A drone stands on four legs, and each joins a foot to the belly above it. Work in the leg's own plane, with the datum on the floor under the foot's centre; x runs inward, z up. The foot is 18 mm across and 16.5 mm high. It has a slot from x = −2.25 to 6.25, 6.5 mm wide, with its floor at z = 6, and a sideways M3 screw at (2, 11). The belly's underside is at z = 38, where two M3 screws come down at x = 32 and 41 and reach 5 mm into the leg. A hard landing puts 180 N upward into one foot. The leg must come off for replacement, again and again. Annual need: 200.

Both ends take M3 screws that will be undone often, so I want metal threads without inserts: 6061-T6, milled from flat bar. At 6 mm thick it fits the foot's slot with 0.25 mm a side and leaves 1.5 mm beside each thread in the top edge.

The outline is a short tab 8 mm wide in the foot, then an arm that rises inward and deepens toward the belly, as the bending does. It bears on the belly from x = 25 to 45. A 2 mm radius eases the corner between tab and arm. It starts only 0.1 mm below the foot's rim, and so keeps the 0.25 mm to the slot's inner end. A radius of 3.5 mm would start 1.3 mm below the rim and leave only 0.01 mm there, so a foot slightly off size would hold the tab off the slot's floor.

A slanted window takes weight out of the arm. Beside its outer end the strips are 1.9 and 3 mm deep. With 180 N at a 13 mm lever they carry about 340 N each, 20 to 30 MPa; with the shear's bending it comes to about 100 MPa, against a yield of 276.

About the bearing's outer edge, the inner screw sees some 240 N, which M3 holds easily.

The part in build123d (millimetres):

```python
"""Leg. Drawn flat: x runs in under the belly, y is the height above the floor."""

from build123d import *

M3 = 3
POD_Z = 38
LEG_T = 6
LEG_SCREWS = (32, 41)
LEG_TAB = (-2, 6, 6)
LEG_PIN = (2, 11)
LEG_OUTLINE = [(LEG_TAB[0], LEG_TAB[2]), (LEG_TAB[1], LEG_TAB[2]), (LEG_TAB[1], 18), (45, 27), (45, POD_Z), (25, POD_Z), (LEG_TAB[0], 20)]
LEG_WINDOW = ((13, 25), (22, 29), 4.5)
AHEAD = (0, -1, 0)
ON = (Align.CENTER, Align.CENTER, Align.MIN)


def corners(sketch):
    """The vertices at which a sketch's outline turns sharply."""
    found = []
    for vertex in sketch.vertices():
        p = Vector(vertex)
        ways = [e.tangent_at(t) for e in sketch.edges() for t in (0, 1) if (e.position_at(t) - p).length < 1e-4]
        if len(ways) == 2 and abs(ways[0].dot(ways[1])) < 0.9999:
            found.append(vertex)
    return found


a, b, width = LEG_WINDOW
with BuildPart() as leg:
    with BuildSketch() as side:
        Polygon(*LEG_OUTLINE, align=None)
        fillet(side.vertices().sort_by_distance((*LEG_OUTLINE[2], 0))[0], 2)  # a larger one would fill the gap at the foot's rim
        fillet(corners(side.sketch_local), 1)
        SlotCenterPoint((Vector(a) + Vector(b)) / 2, b, width, mode=Mode.SUBTRACT)
        with Locations(LEG_PIN):
            Circle(M3 / 2, mode=Mode.SUBTRACT)
    extrude(amount=LEG_T / 2, both=True)
    with Locations(*[Plane((u, POD_Z, 0), z_dir=AHEAD) for u in LEG_SCREWS]):
        Cylinder(M3 / 2, 6, align=ON, mode=Mode.SUBTRACT)

result = leg.part
```
